A chiller filled with propane keeps its relays and thermal cut-out in a plastic box on the back of the sheet-metal front wall. Leaked gas must not reach the sparks inside. This part seals the joint between box and wall.

Positions count from the middle of the box's flange.
- Flange: 186 × 214 mm, corners of 8 mm radius
- Opening of the box: 168 × 184 mm, corners of 5 mm radius; wires pass close to its edge
- Four M4 screws at 55 mm to either side and 100.5 mm up and down
- Round each screw the flange has a boss, 7 mm across and 2 mm high, which meets the wall and sets the gap
- The wall is 1 mm sheet, the flange 2.5 mm plastic; neither is machined flat
- One per chiller, 1,500 chillers a year

Two thin, slightly uneven faces meet here with only four screws, so the seal must close under little force. That calls for sponge: closed-cell EPDM foam, whose cells do not pass gas from one to the next as open ones would. It is die-cut from sheet.

The bosses hold the gap at 2 mm. With 3 mm foam the squeeze is one third, and the bosses stop the screws from crushing it further.

The frame uses the whole flange, 9 mm wide at the sides and 15 mm at top and bottom. It stops at the box's opening, so it does not get in the way of the wires.

The holes are 7.6 mm, 0.3 mm clear of the bosses all round, so the foam does not ride up on them. Between each hole and the box's inside 4.7 mm of foam remains, so gas that enters a screw's hole still meets a seal on its way there. Along the thread it could pass through the wall, so the tightness of screws and joint is to be tested.

The part in OpenSCAD (millimetres):

```openscad
// Box gasket.

$fn = 96;

BOX = [168, 184];
BOX_FLANGE = [186, 214];
BOX_SCREWS = [for (u = [-55, 55], v = [-100.5, 100.5]) [u, v]];
SPONGE_T = 3;
SPACER_HOLE = 7.6;

module rounded_rectangle(size, r) {
    offset(r = r)
        square([size[0] - 2 * r, size[1] - 2 * r], center = true);
}

module holes(d, places) {
    for (p = places)
        translate(p)
            circle(d = d);
}

module gasket() {
    linear_extrude(height = SPONGE_T)
        difference() {
            rounded_rectangle(BOX_FLANGE, 8);
            rounded_rectangle(BOX, 5);
            holes(SPACER_HOLE, BOX_SCREWS);
        }
}

gasket();
```
